We need the lid over the dust bag of a vacuum dock. Datum: the housing's ledge (z 0) and the dock's middle. The lid drops into an opening with bowed sides and round corners, 187 x 218 mm at the ledge and widening to 197 x 228 mm at the housing's rim, z 11. Inside the ledge, 152 x 183 mm are open down to the bag. It swings up 110 degrees on two 2 mm pins at x 92.5, z 7.7, centred on y ±26, each between two 5 mm cheeks, 12.4 mm apart. A 4 mm foam seal, 5 mm wide and 162 x 193 mm outside, lies on the ledge. At the front a sprung catch, 31 mm wide, stands at x -89.7. Its barb hooks back to x -88.2, with its underside at z 8.4. A 6 x 3 mm magnet must sit at x -42, y -99 for a lid switch. The bag's top is at z -8. While the dock runs, suction pulls the lid down with 540 N. 50,000 a year.

The 540 N decide the inside. The lid is a domed ABS plate, 2.4 mm thick and 184 x 215 mm. Alone it would bow badly, so a grid of four ribs one way and three the other hangs under it, down to z -4 and 4 mm clear of the bag. Across the short way the ribs raise the section's second moment from about 220 to 4,700 mm⁴. If the four short ribs took everything, their tips would see about 30 MPa; the grid shares it.

A narrow bead round the edge presses the 4 mm foam to 2.6 mm, so a light catch can close the lid, and suction then tightens it.

Two eyes, 12 mm long with 2.15 mm bores, turn on the pins. At the front, a notch clears the catch and a finger dip leaves a floor 0.2 mm under the barb. The magnet is glued into a pocket from below. Injection moulding makes it in one piece, with a slide for each hinge eye.

The model, in CadQuery:

```python
"""Dock lid. Here z is measured from the floor under the dock: the housing's ledge, the brief's z 0, is at z 322."""

import math
import cadquery as cq

DRAFT = 0.7
SHELL, WALL = 2.4, 2.0  # thickness of the domed plate and of the skirt round it
DOCK_A = 103
DOCK_B = 118.5
DOCK_TOP = 333
END_BOW, SIDE_BOW, DOCK_CORNER = 540, 600, 42
LEDGE_TOP = 322
LID_INSET = 11
LID_APEX = 333.5
LID_DOME = 4000
HINGE_X = 92.5
HINGE_Y = 26
HINGE_Z = 329.7
HINGE_EYE = 12
CHEEK_T = 5
CREASE_INSET, CREASE_Y, CREASE_Z = 15.5, 72, 331.7  # the fine line along the lid's rear edge
CATCH_X = -89.5
CATCH_Y = 15.5
MAGNET_AT = (-42, -99)


def tan(angle):
    return math.tan(math.radians(angle))


def block(x0, x1, y0, y1, z0, z1, draft=0.0):
    """A block, true at z0, leaning inward by the draft on its way to z1."""
    length, width, lean = x1 - x0, y1 - y0, 2 * abs(z1 - z0) * tan(draft)
    base = cq.Workplane("XY", origin=((x0 + x1) / 2, (y0 + y1) / 2, z0)).rect(length, width)
    if not draft:
        return base.extrude(z1 - z0)
    return base.workplane(offset=z1 - z0).rect(length - lean, width - lean).loft(ruled=True)


def finger_dip(z, draft, wall=0.0):
    """The oval dip at the catch, from the dock's top down to z, grown by wall."""
    length, width = 2 * (CATCH_Y + wall), 19 + 2 * wall
    lean = 2 * (DOCK_TOP - z) * tan(draft)
    return (
        cq.Workplane("XY", origin=(CATCH_X, 0, DOCK_TOP))
        .slot2D(length, width, 90)
        .workplane(offset=z - DOCK_TOP)
        .slot2D(length - lean, width - lean, 90)
        .loft(ruled=True)
    )


def post(x, y, d, z0, z1, draft=DRAFT):
    """A core pin, d across at z0 and narrowing downward to z1."""
    height = z0 - z1
    return cq.Workplane(
        obj=cq.Solid.makeCone(d / 2, d / 2 - height * tan(draft), height, cq.Vector(x, y, z0), cq.Vector(0, 0, -1))
    )


def dock_outline(z, inset):
    """The dock's plan: four bowed sides joined by round corners."""
    side, end = cq.Vector(0, DOCK_B - SIDE_BOW, 0), cq.Vector(DOCK_A - END_BOW, 0, 0)
    span, r0, r1 = (end - side).Length, SIDE_BOW - DOCK_CORNER, END_BOW - DOCK_CORNER
    run, line = (r0 ** 2 - r1 ** 2 + span ** 2) / (2 * span), (end - side).normalized()
    centre = side + line * run + cq.Vector(line.y, -line.x, 0) * math.sqrt(r0 ** 2 - run ** 2)
    ways = [(centre - end).normalized(), (centre - side).normalized()]
    corner = [centre + v * (DOCK_CORNER - inset) for v in (ways[0], (ways[0] + ways[1]).normalized(), ways[1])]
    half = [(p.x, p.y) for p in corner] + [(0, DOCK_B - inset)] + [(-p.x, p.y) for p in corner[::-1]]
    ring = half + [(inset - DOCK_A, 0)] + [(x, -y) for x, y in half[::-1]] + [(DOCK_A - inset, 0), half[0]]
    points = [cq.Vector(x, y, z) for x, y in ring]
    return cq.Wire.assembleEdges([cq.Edge.makeThreePointArc(*points[k:k + 3]) for k in range(0, 16, 2)])


def dock_body(*levels):
    """A solid through the plan at levels (z, inset)."""
    return cq.Workplane(obj=cq.Solid.makeLoft([dock_outline(z, inset) for z, inset in levels], True))


def lid_dome(down=0.0):
    r = LID_DOME - down

    def on_dome(x):
        return (x, LID_APEX - LID_DOME + math.sqrt(r * r - x * x))

    return (
        cq.Workplane("XZ")
        .moveTo(0, LID_APEX - down)
        .threePointArc(on_dome(80), on_dome(160))
        .lineTo(160, 300)
        .lineTo(0, 300)
        .close()
        .revolve(360, (0, 0, 0), (0, 1, 0))
    )


def lid_ribs(reach_x, reach_y, z):
    """The grid that carries the vacuum's 540 N to the seal."""
    return [block(-reach_x, reach_x, y - 0.75, y + 0.75, 331.5, z, DRAFT) for y in (-60, -22, 22, 60)] + [
        block(x - 0.75, x + 0.75, -reach_y, reach_y, 331.5, z, DRAFT) for x in (-35, 0, 35)
    ]


skirt = 326.4

room = dock_body(
    (LEDGE_TOP, LID_INSET + WALL - 0.1), (329.4, LID_INSET + WALL), (DOCK_TOP, LID_INSET + 5)
).intersect(lid_dome(SHELL))
room = room.union(block(70, 110, -110, 110, LEDGE_TOP, HINGE_Z))  # no skirt along the hinge
# the bead that presses the seal
room = room.cut(dock_body((324.6, 23.7), (DOCK_TOP, 23.6)).cut(dock_body((324, 25.3), (DOCK_TOP + 1, 25.4))))
for rib in lid_ribs(100, 100, 327):
    room = room.cut(rib.intersect(dock_body((320, 24.5), (340, 24.5))))
room = room.cut(finger_dip(328.4, 20, 2)).cut(post(*MAGNET_AT, 8.4, DOCK_TOP, 326.8))

lid = dock_body(
    (324, LID_INSET + 0.07), (HINGE_Z, LID_INSET), (330.6, LID_INSET + 0.05), (334, LID_INSET + 3.4)
).intersect(lid_dome())
lid = lid.cut(room)
for rib in lid_ribs(68, 86, 318):
    lid = lid.union(rib)
lid = lid.cut(block(-110, 70, -120, 120, 320, skirt).cut(dock_body((319, 20), (330, 20))))

# finger dip, and the catch's notch
lid = lid.cut(finger_dip(330.2, 35))
lid = lid.cut(block(-100, CATCH_X, -CATCH_Y - 0.5, CATCH_Y + 0.5, 320, 335, DRAFT))

cheek = CHEEK_T + 0.7
lid = lid.cut(
    cq.Workplane("XY", origin=((HINGE_X - 2.9 + 100) / 2, 0, 328))
    .pushPoints([(0, y + k * (HINGE_EYE + cheek) / 2) for y in (-HINGE_Y, HINGE_Y) for k in (-1, 1)])
    .rect(100 - (HINGE_X - 2.9), cheek)
    .extrude(7)
)
for y in (-HINGE_Y, HINGE_Y):  # hinge eyes
    eye = cq.Workplane("XZ", origin=(HINGE_X - 1, y + HINGE_EYE / 2, HINGE_Z)).slot2D(7.2, 5.2).extrude(HINGE_EYE)
    bore = (
        cq.Workplane("XZ", origin=(HINGE_X, y + HINGE_EYE / 2 + 1, HINGE_Z))
        .circle(2.15 / 2)
        .extrude(HINGE_EYE + 2)
    )
    lid = lid.union(eye).cut(bore)

lid = lid.cut(cq.Workplane("XY", origin=(*MAGNET_AT, 326)).circle(6.08 / 2).extrude(3.8))

crease = dock_body((CREASE_Z, CREASE_INSET), (334, CREASE_INSET - 0.5)).cut(
    dock_body((CREASE_Z - 1, CREASE_INSET + 0.3), (335, CREASE_INSET + 1.2))
)
lid = lid.cut(crease.intersect(block(0, 110, -CREASE_Y, CREASE_Y, 335, CREASE_Z - 1, 10)))

result = lid
```
